- Carries an encoder's glass disc and turns with the motor shaft, at up to 5,000 rpm and 17 bits a turn. z runs rearward from the part's front end, in mm.
- Motor shaft's tail: cone 1 : 10, 6.9 across at z 0, ending at z 6, with an M3 thread inside. An M3 x 25 screw, head 5.5 x 3, pulls the part on from behind.
- Bearings 10 x 19 x 5 at z 4 to 9 and 12.5 to 17.5. A 0.5 shim and a 1 mm circlip lie in front of them.
- Disc: bore 9, front face at z 21.
- A circuit board with a 10 mm hole lies at z 28 to 29.2. The screw must be reached through it.
- It must come off from behind without a pull on the bearings.
- The motor shaft is hot, about 100 °C. 50,000 a year.

Any runout between cone and bearings shows up as angle error, so journal and cone are ground in one chucking. The part is turned from stainless 303. It needs no plating over its ground fits, and it passes less heat from the motor shaft than carbon steel.

The 10 mm journal ends at a 12 mm shoulder for the rear bearing, and a groove at the front takes the circlip. A 14 mm flange carries the disc. Behind it the hub is 8.8 mm, which leaves 0.1 mm a side to centre the disc before it is glued, and passes the board's hole.

A 6.5 mm counterbore sinks the screw's head and leaves a wall of 1.15 mm.

A 1 : 10 cone grips and will not let go by itself. So 6 mm of M4 thread lies just behind it, reached through a 4.1 mm bore. With the M3 screw out, an M4 screw presses on the shaft's tail and pushes the spindle off. The bearings carry none of that force.

The part in CadQuery (millimetres):

```python
"""Encoder shaft. With the centre screw out, an M4 x 30 in the thread behind the cone bears on the shaft's tail, and jacks it off.

z = 0 is the part's front end. Sizes that end in _AT count from the motor's mounting face, 74.5 mm further forward.
"""

import math
import cadquery as cq

LEAD_IN = 0.4
ENCODER_BEARING = (10, 19, 5)
SPINDLE_TIGHT = 0.003
SPINDLE_CLIP = (9.6, 1.8, 3.3, 1.5)
CLIP_GROOVE_W = 1.1
SHIM_T = 0.5
CONE_D = 7.1
CONE_TAPER = 1 / 10
CONE_TIGHT = 0.01
CONE_AT = 72.5
SPINDLE_AT, SPINDLE_L, SPINDLE_SHOULDER_D, CONE_DEPTH = 74.5, 29, 12, 7
HEAD_ROOM_D, HEAD_ROOM_DEPTH, JACK_THREAD, JACK_THREAD_L, JACK_CLEAR = 6.5, 3.5, 4, 6, 4.1  # counterbore DIN 974-1 for M3
BASE_AT = 78.5
DECK_AT = 93
BASE_LIP_T = 1
DISC_BORE = 9
DISC_SEAT_D = 14
DISC_PLAY = 0.2
CHIP_H = 0.9
RETICLE_T = 0.4
RETICLE_GAP = 0.2
DETECTOR_T = 1
DISC_AT = DECK_AT + DETECTOR_T + CHIP_H + RETICLE_T + RETICLE_GAP


def to_axis(points):
    """The section between a turned contour and the axis."""
    return cq.Workplane("XZ").polyline([(0, points[0][1]), *points, (0, points[-1][1])]).close()


def steps(*stages):
    """A stepped shaft's contour from its end inward; each stage is (diameter, from, to) and starts with a chamfer."""
    points = []
    for diameter, start, stop in stages:
        way = math.copysign(LEAD_IN, stop - start)
        points += [(diameter / 2 - LEAD_IN, start), (diameter / 2, start + way), (diameter / 2, stop)]
    return points


def cone_radius(station):
    return (CONE_D - CONE_TAPER * (station - CONE_AT)) / 2


DISC_Z, SHOULDER_Z, CLIP_Z = DISC_AT - SPINDLE_AT, DECK_AT - BASE_LIP_T - SPINDLE_AT, BASE_AT - SHIM_T - SPINDLE_AT
JACK_Z = CONE_DEPTH + JACK_THREAD_L
SPINDLE_FRONT = [(ENCODER_BEARING[0] + SPINDLE_TIGHT, 0, SHOULDER_Z), (SPINDLE_SHOULDER_D, SHOULDER_Z, DISC_Z - 1.5), (DISC_SEAT_D, DISC_Z - 1.5, DISC_Z)]
SPINDLE_REAR = [(DISC_BORE - DISC_PLAY, SPINDLE_L, DISC_Z)]
SPINDLE_CONE = [(cone_radius(SPINDLE_AT) + LEAD_IN, 0), *[(cone_radius(SPINDLE_AT + z) - CONE_TIGHT / 2, z) for z in (LEAD_IN, CONE_DEPTH)]]

clip_groove = (
    cq.Workplane("XY", origin=(0, 0, CLIP_Z - CLIP_GROOVE_W))
    .circle(DISC_SEAT_D / 2)
    .circle(SPINDLE_CLIP[0] / 2)
    .extrude(CLIP_GROOVE_W)
)

shaft = (
    to_axis([*steps(*SPINDLE_FRONT), *steps(*SPINDLE_REAR)[::-1]])
    .revolve(360, (0, 0), (0, 1))
    .cut(to_axis(SPINDLE_CONE).revolve(360, (0, 0), (0, 1)))
    .cut(clip_groove)
    .faces(">Z")
    .workplane(origin=(0, 0, SPINDLE_L))
    .cboreHole(JACK_CLEAR, HEAD_ROOM_D, HEAD_ROOM_DEPTH, SPINDLE_L - JACK_Z)
    .faces(">Z")
    .workplane(origin=(0, 0, SPINDLE_L))
    .hole(JACK_THREAD)
)

result = shaft
```
